Keep hands out of a driven belt wheel beside the machine's side member. The wheel pulls the bridge by a 25 mm toothed belt at up to 400 mm/s.

Measure inward from the member's face, and from the shaft's axis. The wheel, 68 mm across its flanges, lies 48 to 80 mm in, and its hub ends at 94 mm. The 20 mm shaft carries on inward. The wheel's bearing stands on a pad 124 mm long and 70 mm high against the member. Both belt runs go forward, with 62 mm between them. Two hexagon spacers, M5, 10 mm across flats and 100 mm long, stand on the member level with the axis, 85 and 118 mm ahead of it, and carry the guard.

The bridge passes 49 mm above the axis, and its belt clamp comes to within 300 mm ahead of it. The guard must come off without disturbing the shaft. 400 a year, in a linty workshop.

The danger is at the two nips, where the belt runs on and off the wheel. A channel of 1.5 mm DC01 sheet, laser-cut, folded three times and painted, covers both from above, from below, from the machine's middle and from the front. The rear needs a second piece, a screwed-on angle.

The channel is 84 mm wide, which leaves about 6 mm beside the wheel's flanges and 5 mm beside the bearing's pad. Its legs are 96 mm deep, so they stop just short of the side member. The deep, narrow shape needs a gooseneck punch for the second bend.

The channel reaches 65 mm behind the axis and 160 mm ahead of it, which leaves 140 mm to the bridge's belt clamp. Two screw holes lie on the centre line, 85 and 118 mm ahead. Their spacers stand between the belt runs and alone would split the front opening into gaps of about 26 mm. A flat hand would pass one: behind a slot this long and over 20 mm wide, ISO 13857 asks for 850 mm to the danger, and here it is 160 mm at most. So the third fold closes the front: a flap 50 mm wide and 96 mm deep, between the belt runs. It leaves about 6 mm to each run, or 4 mm to its teeth, and 15 mm past the belt's edges, for which 120 mm is enough. These gaps begin 157 mm ahead of the axis and the wheel's rim stands 34 mm ahead of it, which leaves 123 mm; a channel that reached only 130 mm ahead would leave 93 mm.

The rear must be closed too: in a channel that ended 45 mm behind the axis, the wheel's flanges would lie only 11 mm inside, and turning they would draw a finger into the 6 mm beside them. At 65 mm the channel ends past the bearing's pad, so that a plate across its end can reach down beside the pad. That plate can't be folded from the channel, which has to slide off over the shaft. A separate angle of the same sheet, 84 mm wide and 96 mm deep, is therefore asked of the lead engineer as a piece of its own, 400 a year. Its other leg lies on the channel's web and shuts the slot up to 12 mm behind the shaft's axis. Two M4 screws hold it, in clinch nuts in the web, 45 mm behind the axis and 50 mm apart; the channel has the holes for them. The angle goes on last and comes off first. Without it the rear is open to a hand, and the machine must not run.

A 24 mm slot, open to the rear, lets the guard slide on and off over the shaft. With the angle off, it moves 110 mm inward, clear of the spacers, and then 80 mm forward.

CAD program (build123d, mm):

```python
"""Wheel guard. Covers both nips of a bridge belt's pulley, whose axis is at x = hub; z runs toward the side member."""

import math
from build123d import *

RIGHT, BACK, UP = Vector(1, 0, 0), Vector(0, 1, 0), Vector(0, 0, 1)
SHEET_T = 1.52
CLEAR = {3: 3.4, 4: 4.5, 5: 5.5, 6: 6.6, 8: 9, 10: 11}
SHAFT_D = 20
WHEEL_GUARD = (225, 84, 96)
WHEEL_GUARD_END = 65
WHEEL_PILLARS = (85, 118)
WHEEL_FLAP_W = 50
CLINCH_D = 5.4
ANGLE_NUTS = [(-45, -25), (-45, 25)]  # from the shaft's axis


def at(point, z=UP, x=None):
    """The place at point whose z and x axes point the given ways."""
    return Plane(point, x_dir=x if x is not None else (RIGHT if abs(z.X) < 0.9 else BACK), z_dir=z).location


def polar(radius, angle, centre=(0, 0)):
    return centre[0] + radius * math.cos(math.radians(angle)), centre[1] + radius * math.sin(math.radians(angle))


def heading(a, b):
    return math.degrees(math.atan2(b[1] - a[1], b[0] - a[0]))


def hull(a, ra, b, rb, mode=Mode.ADD):
    """Two circles of a sketch and their common tangents."""
    way, lean = heading(a, b), math.degrees(math.acos((ra - rb) / math.dist(a, b)))
    a1, a2, b1, b2 = polar(ra, way + lean, a), polar(ra, way - lean, a), polar(rb, way + lean, b), polar(rb, way - lean, b)
    edges = [Edge.make_three_point_arc(a1, polar(ra, way + 180, a), a2), Edge.make_line(a2, b2), Edge.make_three_point_arc(b2, polar(rb, way, b), b1), Edge.make_line(b1, a1)]
    add(Face(Wire(edges)), mode=mode)


def brick(x0, x1, y0, y1, z0, z1, mode=Mode.ADD):
    with Locations((x0, y0, z0)):
        Box(x1 - x0, y1 - y0, z1 - z0, align=Align.MIN, mode=mode)


def rod(d, starts, way, length, mode=Mode.ADD):
    with Locations(*[at(start, way) for start in starts]):
        Cylinder(d / 2, length, align=(Align.CENTER, Align.CENTER, Align.MIN), mode=mode)


def drill(d, starts, way, depth):
    rod(d, starts, way, depth, Mode.SUBTRACT)


def pan(length, width, height, t, sides=(0, 90, 180, 270)):
    """A sheet on z = 0 whose edges toward the given angles are folded up, with an inside radius of one thickness."""
    x0, x1 = -length / 2 + 2 * t * (180 in sides), length / 2 - 2 * t * (0 in sides)
    y0, y1 = -width / 2 + 2 * t * (270 in sides), width / 2 - 2 * t * (90 in sides)
    roots = {0: (x1, (y0 + y1) / 2), 180: (x0, (y0 + y1) / 2), 90: ((x0 + x1) / 2, y1), 270: ((x0 + x1) / 2, y0)}
    with BuildPart() as p:
        brick(x0, x1, y0, y1, 0, t)
        for side in sides:
            out = Vector(*polar(1, side))
            with BuildSketch(Plane(roots[side], x_dir=out, z_dir=out.cross(UP))):
                with BuildLine():
                    Polyline((2 * t, 2 * t), (2 * t, height), (t, height), (t, 2 * t))
                    RadiusArc((t, 2 * t), (0, t), t)
                    Line((0, t), (0, 0))
                    RadiusArc((0, 0), (2 * t, 2 * t), -2 * t)
                make_face()
            extrude(amount=(x1 - x0 if side % 180 else y1 - y0) / 2, both=True)
    add(p.part)


length, width, depth = WHEEL_GUARD
hub = WHEEL_GUARD_END - length / 2
with BuildPart() as p:
    pan(length, width, depth, SHEET_T, (0, 90, 270))
    for y in (-width / 2, WHEEL_FLAP_W / 2):  # the front flap stands between the belt's runs
        brick(length / 2 - 2 * SHEET_T, length / 2, y, y + (width - WHEEL_FLAP_W) / 2, 0, depth, Mode.SUBTRACT)
    with BuildSketch():
        hull((hub, 0), SHAFT_D / 2 + 2, (-length, 0), SHAFT_D / 2 + 2)
    extrude(amount=SHEET_T, mode=Mode.SUBTRACT)
    drill(CLEAR[5], [(hub + a, 0) for a in WHEEL_PILLARS], UP, SHEET_T)
    drill(CLINCH_D, [(hub + a, b) for a, b in ANGLE_NUTS], UP, SHEET_T)  # clinch nuts M4 for the angle that shuts the rear

result = p.part
```
